One gear in a servo's train has a wheel fixed on its own small pinion. This is the wheel. Heights are from the pinion's shoulder, on which it sits.

1. Driving pinion: 9 teeth, module 0.3, 20°, shifted out by 0.45 module, hardened, at 6.15 mm centres. The ratio is 32:9.
2. Torque at stall: 0.068 N m, greased.
3. Its own pinion ends in nine teeth, also module 0.3 and shifted by 0.45, turned down to 2.8 mm across. Their base circle is 2.54 mm, with root fillets below it.
4. Neighbouring wheels lie at -0.6 and +2.0. This gear floats 0.15 each way.
5. In assembly it is lowered past a 3.48 mm pinion whose axis is 7.02 mm away.
6. 50,000 are needed yearly.

Tooth load is 0.068 / 0.0048 = 14 N. On a face of 1.4 mm, against a pinion this small, contact pressure comes to about 1,040 MPa, which is far too much for brass. The wheel is 16MnCr5, turned, broached, hobbed and case-hardened.

It has 32 teeth, shifted in by 0.45 module to keep the centres, and thinned by 0.06 for backlash. It is 9.93 mm across, so it passes the neighbouring pinion by 0.3. The 1.4 mm face leaves 0.6 to the wheel on either side.

The broached hole copies the pinion's turned-down teeth. It is 0.015 tight on their tips, which centres the wheel, and follows their flanks with 0.01 of play. It ends at the base circle, clear of the root fillets. Nine flanks share the torque, at roughly 33 MPa each.

The part in CadQuery (millimetres):

```python
"""Wheel 2."""

from math import acos, cos, pi, radians, sin, tan
import cadquery as cq

SLIP = 0.01
STUB_PRESS = 0.015
STAGES = {1: (0.3, 9, 34), 2: (0.3, 9, 32), 3: (0.3, 9, 32), 4: (0.4, 9, 40)}
PRESSURE_ANGLE, SHIFT, TIP_CUT = 20.0, 0.45, 0.15  # pinions are shifted out and wheels in; the pinions' tips are turned down to a land of 0.47 module
BACKLASH = {1: 0.06, 2: 0.06, 3: 0.04, 4: 0.03}  # the wheels take it; with the journals it leaves 1.3 degrees of play at the horn
WHEEL_T = {1: 1.0, 2: 1.4, 3: 2.2, 4: 4.0}
STUB_D = {1: 2.8, 2: 2.8, 3: 3.8}  # each pinion's teeth are turned down to this, and its wheel is pressed onto them


def polar(r, angle):
    return (r * cos(angle), r * sin(angle))


def pinion_form(stage):
    """Module, teeth, shift, backlash, pressure angle, and how far the tips are cut down, in modules."""
    return (STAGES[stage][0], STAGES[stage][1], SHIFT, 0.0, PRESSURE_ANGLE, TIP_CUT)


def wheel_form(stage):
    return (STAGES[stage][0], STAGES[stage][2], -SHIFT, BACKLASH[stage], PRESSURE_ANGLE, 0.0)


def tip_d(form):
    return form[0] * (form[1] + 2 + 2 * form[2] - 2 * form[5])


def root_d(form):
    return form[0] * (form[1] - 2.5 + 2 * form[2])


def base_d(form):
    return form[0] * form[1] * cos(radians(form[4]))


def half_tooth(form, r):
    """Half the angle that an involute tooth takes at radius r."""
    module, teeth, shift, backlash, angle, _ = form
    a = radians(angle)
    roll = acos(min(1.0, module * teeth * cos(a) / 2 / r))
    return (pi / 2 + 2 * shift * tan(a) - backlash / module) / teeth + (tan(a) - a) - (tan(roll) - roll)


def gear_outline(form, z):
    """Involute teeth at height z, the first on +X."""
    teeth = form[1]
    root, tip = root_d(form) / 2, tip_d(form) / 2
    foot = max(root, base_d(form) / 2)
    middle = 0.6 * foot + 0.4 * tip
    pitch, gap = 2 * pi / teeth, half_tooth(form, foot)
    mid_half, tip_half = half_tooth(form, middle), half_tooth(form, tip)
    outline = cq.Workplane("XY", origin=(0, 0, z)).moveTo(*polar(root, -gap))
    for k in range(teeth):
        at = k * pitch
        if foot > root:
            outline = outline.lineTo(*polar(foot, at - gap))
        outline = (
            outline.threePointArc(polar(middle, at - mid_half), polar(tip, at - tip_half))
            .threePointArc(polar(tip, at), polar(tip, at + tip_half))
            .threePointArc(polar(middle, at + mid_half), polar(foot, at + gap))
        )
        if foot > root:
            outline = outline.lineTo(*polar(root, at + gap))
        outline = outline.threePointArc(polar(root, at + pitch / 2), polar(root, at + pitch - gap))
    return outline.close()


def serration(form, stub_d):
    """The broached hole for a pinion's turned-down teeth: it grips their tips, follows their flanks, and stays clear of their root fillets."""
    inner, outer, pitch = base_d(form) / 2, (stub_d - STUB_PRESS) / 2, 2 * pi / form[1]
    middle = (inner + outer) / 2
    foot, waist, head = [half_tooth(form, r) + SLIP / 2 / r for r in (inner, middle, outer)]
    hole = cq.Workplane("XY").moveTo(*polar(inner, -foot))
    for k in range(form[1]):
        at = k * pitch
        hole = (
            hole.threePointArc(polar(middle, at - waist), polar(outer, at - head))
            .threePointArc(polar(outer, at), polar(outer, at + head))
            .threePointArc(polar(middle, at + waist), polar(inner, at + foot))
            .threePointArc(polar(inner, at + pitch / 2), polar(inner, at + pitch - foot))
        )
    return hole.close()


gear = 2

wheel = gear_outline(wheel_form(gear), 0).extrude(WHEEL_T[gear])
result = wheel.cut(serration(pinion_form(gear + 1), STUB_D[gear]).extrude(WHEEL_T[gear]))
```
